We need a small raised deck to keep a drone's GPS and compass away from its power wiring. It stands on four M3 posts at the corners of a rectangle, 42 mm across and 160 mm along the aircraft. Take the middle of the front pair as datum.

The GPS is a round puck, 46 mm across and 37 g, stuck down with foam tape on the centre line, 26 mm behind the datum. It needs a full, flat seat. Its compass must not be disturbed by the deck. Vibration and outdoor air are the only other duties. Nothing nearby limits the outline. Make 100 a year.

A 37 g puck hardly loads the deck, so low mass and no effect on the compass decide the material. Phenolic laminate is non-magnetic and does not conduct. At 1.5 mm it can be routed from sheet in one operation.

The outline is a plain 54 × 174 mm rectangle with 6 mm corners. That leaves 6 mm beside the post centres and 7 mm beyond them. The four holes are 3.4 mm, for M3 screws.

The puck ends 49 mm behind the front posts. Behind it I cut two pairs of windows, 10 mm wide and 36 and 44 mm long, to save mass. The first pair starts 59 mm behind the posts, so the seat stays whole. A 10 mm rib remains along the middle, and 12 mm along each side.

The part in CadQuery (millimetres):

```python
"""Deck. y runs toward the tail; the brief's datum, the middle of the front pair of posts, is at y = -55."""

import cadquery as cq

M3_CLEAR = 3.4
WINDOW_R = 3
DECK_POSTS = [(21, -55), (21, 105)]
DECK_W, DECK_T, DECK_MARGIN = 54, 1.5, 7
DECK_WINDOWS = [(10, 22, 10, 36), (10, 72, 10, 44)]


def both_sides(points):
    """Points of the right half, and their images in the left."""
    return [(side * x, *rest) for x, *rest in points for side in ((1, -1) if x else (1,))]


(_, front), (_, rear) = DECK_POSTS
deck = (
    cq.Workplane("XY")
    .center(0, (front + rear) / 2)
    .rect(DECK_W, rear - front + 2 * DECK_MARGIN)
    .extrude(DECK_T)
    .edges("|Z")
    .fillet(6)
)

for x, y, width, length in both_sides(DECK_WINDOWS):
    window = (
        cq.Workplane("XY")
        .center(x, y)
        .rect(width, length)
        .extrude(DECK_T)
        .edges("|Z")
        .fillet(WINDOW_R)
    )
    deck = deck.cut(window)

result = (
    deck.faces(">Z")
    .workplane(origin=(0, 0, 0))
    .pushPoints(both_sides(DECK_POSTS))
    .hole(M3_CLEAR)
)
```
